A lifting suit hangs each hand's load on a steel double hook. This part joins the hook to the carabiner on the cord, and gloved hands hold it.

Datum: the middle of the eye for the carabiner; y up, z toward the hook's tips.

- Carabiner: 3.5 mm wire, with a bow of 10 mm radius that must swing freely.
- Hook: a 6 mm rod bent to a U, legs 18 mm apart, the bend's centre at y -30. The legs run on downward, and the rod's axis lies 3 mm ahead of the datum. It must be replaceable.
- A flat 1.5 mm cover plate closes the front, with M4 screws at y -33 and -48.
- Load: 245 N in use, 435 N in a snag. It hangs 28 mm ahead of the legs and 110 mm below the datum.
- 400 a year; no sharp edges.

The rod needs a seat that carries the pull without relying on screws. I mill a U-shaped groove, 6.3 mm wide and 6 mm deep, so the rod's bend hangs over a solid tongue. In a snag the tongue bears 435 / (11.7 × 6) = 6 MPa. The cover only keeps the rod in. The load hangs ahead of the legs and presses the bend against the cover with about 150 N, which the two M4 screws hold easily. Undoing them frees the rod.

The body is 28 mm wide and 8.5 mm thick, which leaves 2.5 mm behind the groove. Above y -15 it thins to 5 mm, so the carabiner's tight bow can swing through the 8 mm eye. Beside the eye there is 4 mm of metal each side, less 0.5 mm² for its chamfers: 435 / (2 × (4 × 5 - 0.5)) = 11 MPa. A 5 mm hole sits below it.

With stresses so low, 6061 is enough. Outline, groove, holes and the front's chamfers are all milled from one side, the back's chamfers in a second clamping. On the neck's front edge a 6 mm chamfer mill must stop 3 mm short of the step at y -15; the rest is filed. Then the part is anodised black.

Square edges would miss the need for no sharp edges on a part that gloved hands hold. So all outside edges and both rims of every hole have a 0.5 mm chamfer, and the four upright corners, two at the step and two at the bottom, have one of 1 mm. The groove's edges are only deburred, as cover and rod keep hands off them. The cover's sides and bottom end flush with the body's, so I ask its designer for the same chamfers on its edges and lower corners.

The part in build123d (millimetres):

```python
"""Hook body. z = 0 is its back face, 2.5 mm behind the datum in the middle of the eye."""

from functools import cache
from math import acos, atan2, cos, degrees, hypot, radians, sin
from build123d import *

HOOK_W = 28
HOOK_L = 56
HOOK_T = 8.5
HOOK_EYE_D = 8
HOOK_SCREWS = (-33, -48)
PRONG_D = 6
PRONG_GAP = 18
PRONG_TOP = -30


def polar(radius, angle, centre=(0, 0)):
    return centre[0] + radius * cos(radians(angle)), centre[1] + radius * sin(radians(angle))


def level(z, way=1):
    """A plane across the z axis that looks up or down."""
    return Plane((0, 0, z), x_dir=(1, 0, 0), z_dir=(0, 0, way))


def block(xs, ys, zs, mode=Mode.ADD):
    with Locations((min(xs), min(ys), min(zs))):
        Box(*(abs(b - a) for a, b in (xs, ys, zs)), align=Align.MIN, mode=mode)


def drill(face, points, diameter, depth):
    """Holes from a face into the piece that is being built."""
    with BuildSketch(face) as rounds:
        with Locations(points):
            Circle(diameter / 2)
    extrude(rounds.sketch, -depth, mode=Mode.SUBTRACT)


def link(a, radius_a, b, radius_b):
    """Two circles and the tangents between them."""
    heading = degrees(atan2(b[1] - a[1], b[0] - a[0]))
    spread = degrees(acos((radius_a - radius_b) / hypot(b[0] - a[0], b[1] - a[1])))
    with BuildSketch() as shape:
        with BuildLine():
            first = ThreePointArc(*(polar(radius_a, heading + t, a) for t in (spread, 180, -spread)))
            second = ThreePointArc(*(polar(radius_b, heading + t, b) for t in (-spread, 0, spread)))
            Line(first @ 1, second @ 0)
            Line(second @ 1, first @ 0)
        make_face()
    return shape.sketch


HOOK_NECK = -15
HOOK_EYE_T = 5
HOOK_HOLE_D = 5
HOOK_HOLE_AT = -11.5
HOOK_EDGE = 0.5  # chamfers, for gloved hands hold the part
HOOK_CORNER = 1
NECK_LAP = 5  # the neck is drawn so far into the thick part, to join it


def hook_outline():
    with BuildSketch() as shape:
        add(link((0, 0), 8, (0, PRONG_TOP), HOOK_W / 2))
        add(hook_cover_outline())
    return shape.sketch


def prong_groove():
    run = HOOK_L + PRONG_TOP + 2
    with BuildSketch(level(HOOK_T)) as groove:
        with Locations((0, PRONG_TOP - run / 2)):
            SlotCenterToCenter(run, PRONG_GAP + PRONG_D + 0.3, rotation=90)
            SlotCenterToCenter(run, PRONG_GAP - PRONG_D - 0.3, rotation=90, mode=Mode.SUBTRACT)
    return groove.sketch


def break_rims(slab):
    """Chamfers the outline and the holes, at the back and the front of the slab that is being built."""
    for rim in (0, -1):
        chamfer(slab.edges().group_by(Axis.Z)[rim], HOOK_EDGE)


@cache
def make_hook_body():
    with BuildPart() as grip:  # the thick part, below the neck
        extrude(hook_outline(), HOOK_T, dir=(0, 0, 1))
        block((-HOOK_W, HOOK_W), (HOOK_NECK, HOOK_W), (0, HOOK_T), Mode.SUBTRACT)
        uprights = grip.edges().filter_by(Axis.Z).group_by(Axis.Y)
        chamfer([*uprights[0], *uprights[-1]], HOOK_CORNER)
        drill(level(HOOK_T), [(0, y) for y in HOOK_SCREWS], 4, HOOK_T)
        break_rims(grip)
    with BuildPart() as piece:  # begins as the neck
        extrude(hook_outline(), HOOK_EYE_T, dir=(0, 0, 1))
        block((-HOOK_W, HOOK_W), (-2 * HOOK_L, HOOK_NECK - NECK_LAP), (0, HOOK_EYE_T), Mode.SUBTRACT)
        drill(level(HOOK_EYE_T), [(0, 0)], HOOK_EYE_D, HOOK_EYE_T)
        drill(level(HOOK_EYE_T), [(0, HOOK_HOLE_AT)], HOOK_HOLE_D, HOOK_EYE_T)
        break_rims(piece)
        add(grip.part)
        extrude(prong_groove(), -PRONG_D, mode=Mode.SUBTRACT)
    return piece.part


def hook_cover_outline():
    with BuildSketch() as shape:
        with Locations((0, PRONG_TOP)):
            Circle(HOOK_W / 2)
            Rectangle(HOOK_W, HOOK_L + PRONG_TOP, align=(Align.CENTER, Align.MAX))
    return shape.sketch


result = make_hook_body()
```
